Rotor shaft of a 100 W motor, 6000 rpm. Datum: flange face, z to the rear.

- Output: 8 h6 from z = -25, M3 end thread. Seat 1.8 mm deep for a 3 mm key, which lies between z = -17 and -11 and must be gripped.
- Front bearing 8 × 19 × 6 at z = 1.5 to 7.5 (inner ring 11.5 mm outside), put on from the front and held by an 8 × 0.8 retaining ring.
- Two yokes, 10 mm bore, pressed on between z = 15 and 45; bonded rings, 10.07 mm bore, 2.5 mm long, at both ends. All come from the front and need a stop behind.
- Rear bearing 6 × 15 × 5 at z = 50.8 (inner ring 8.9 mm outside), from the rear.
- Encoder hub, 5 mm bore, M2.5 screw, seated on the shaft's end at z = 66.2.
- 78 N across at z = -20, 54 N rearward, 1.11 N m.
- 100,000 a year.

Yokes, rings and bearings have to slide on from the ends, so the diameters step down both ways from a collar 11.5 mm across at z = 47.5. In front of it lie the yoke seat at 10.02 mm, a 9.8 mm neck that the yokes pass freely, and the 8 mm journal. Behind it lie an 8 mm shoulder, lower than the rear bearing's inner ring, then the 6 mm journal and the 5 mm stub.

The retaining ring's groove, 7.6 mm across, is the weakest loaded section. It sees 78 × 21.5 = 1680 N mm, or 39 MPa in bending, and 13 MPa in shear at peak torque. C45 takes that with room for the notch.

The shaft is turned from bar, and all seats are ground between centres so that they share one axis. The countersinks of the two end threads serve as those centres. The key seat is open at the tip and 2.98 mm wide, to grip the key.

The part in CadQuery (millimetres):

```python
"""Shaft."""

import math
import cadquery as cq

LEAD_IN = 0.3
TAP_DRILL = {2: 1.6, 2.5: 2.05, 3: 2.5}
PITCH = {2: 0.4, 2.5: 0.45, 3: 0.5}
DRILL_POINT = 140
FRONT_BEARING = (8, 19, 6, 11.5)  # 698
REAR_BEARING = (6, 15, 5, 8.9)  # 696
FRONT_BEARING_Z = 1.5
REAR_BEARING_Z = 50.8
RETAINER_Z = FRONT_BEARING_Z + FRONT_BEARING[2]
STACK_Z = 15
STACK_L = 30
YOKE_BORE = 10
PRESS_FIT = 0.02
RING_T = 2.5
SHAFT_D, TIP_Z, TIP_CHAMFER = 8, -25, 0.4
TIP_THREAD_L, TIP_CENTRE_D = 6, 3.6
KEY_W, KEY_SEAT_DEPTH, KEY_SEAT_L = 3, 1.8, 14
KEY_FIT = 0.02
JOURNAL_FIT = 0.005  # k5
CLIP_GROOVE_D = 7.6
CLIP_GROOVE_W = 0.9
NECK_D, STOP_D, STOP_L, REAR_NECK_D = 9.8, 11.5, 1.5, 8
STUB_D, STUB_Z, END_Z, STUB_PLAY = 5, 56.5, 66.2, 0.005
END_THREAD_L, END_CENTRE_D = 5.2, 2.9  # M2.5
SEAT_Z0, SEAT_Z1 = STACK_Z - RING_T, STACK_Z + STACK_L + RING_T


def slope(degrees):
    return math.tan(math.radians(degrees))


def turned(points):
    """A solid turned about Z from a profile of (radius, height)."""
    return cq.Workplane("XZ").polyline(points).close().revolve(360, (0, 0), (0, 1))


def drill_depth(size, thread):
    return thread + 1.5 * PITCH[size] + 0.1


def tapped(size, thread, centre_d):
    """What a blind tapped hole with a centre takes away, from z = 0 downward."""
    r, deep = TAP_DRILL[size] / 2, drill_depth(size, thread)
    centre_depth = (centre_d - size) / 2 / slope(30)
    return turned([(0, 0), (centre_d / 2, 0), (size / 2, -centre_depth), (size / 2, -thread),
                   (r, -thread), (r, -deep), (0, -deep - r / slope(DRILL_POINT / 2))])


def shaft_profile():
    """(diameter, z) along the shaft from its tip to its rear end."""
    front, rear, seat, stub = FRONT_BEARING[0] + JOURNAL_FIT, REAR_BEARING[0] + JOURNAL_FIT, YOKE_BORE + PRESS_FIT, STUB_D - STUB_PLAY
    groove = FRONT_BEARING_Z - CLIP_GROOVE_W
    return [(SHAFT_D - 2 * TIP_CHAMFER, TIP_Z), (SHAFT_D, TIP_Z + TIP_CHAMFER), (SHAFT_D, groove), (CLIP_GROOVE_D, groove), (CLIP_GROOVE_D, FRONT_BEARING_Z),
            (front, FRONT_BEARING_Z), (front, RETAINER_Z), (NECK_D - 2 * LEAD_IN, RETAINER_Z), (NECK_D, RETAINER_Z + LEAD_IN), (NECK_D, SEAT_Z0 - 1), (seat, SEAT_Z0 - 0.5), (seat, SEAT_Z1),
            (STOP_D, SEAT_Z1), (STOP_D, SEAT_Z1 + STOP_L), (REAR_NECK_D, SEAT_Z1 + STOP_L), (REAR_NECK_D, REAR_BEARING_Z), (rear, REAR_BEARING_Z),
            (rear, STUB_Z - (rear - stub) / 2), (stub, STUB_Z), (stub, END_Z - LEAD_IN), (stub - 2 * LEAD_IN, END_Z)]


tip_hole = tapped(3, TIP_THREAD_L, TIP_CENTRE_D).rotate((0, 0, 0), (1, 0, 0), 180).translate((0, 0, TIP_Z))
end_hole = tapped(2.5, END_THREAD_L, END_CENTRE_D).translate((0, 0, END_Z))
key_seat = (
    cq.Workplane("YZ", origin=(SHAFT_D / 2, 0, TIP_Z))
    .slot2D(2 * KEY_SEAT_L, KEY_W - KEY_FIT, 90)
    .extrude(-KEY_SEAT_DEPTH)
)

result = (
    turned([(0, TIP_Z), *[(d / 2, z) for d, z in shaft_profile()], (0, END_Z)])
    .cut(tip_hole)
    .cut(end_hole)
    .cut(key_seat)
)
```
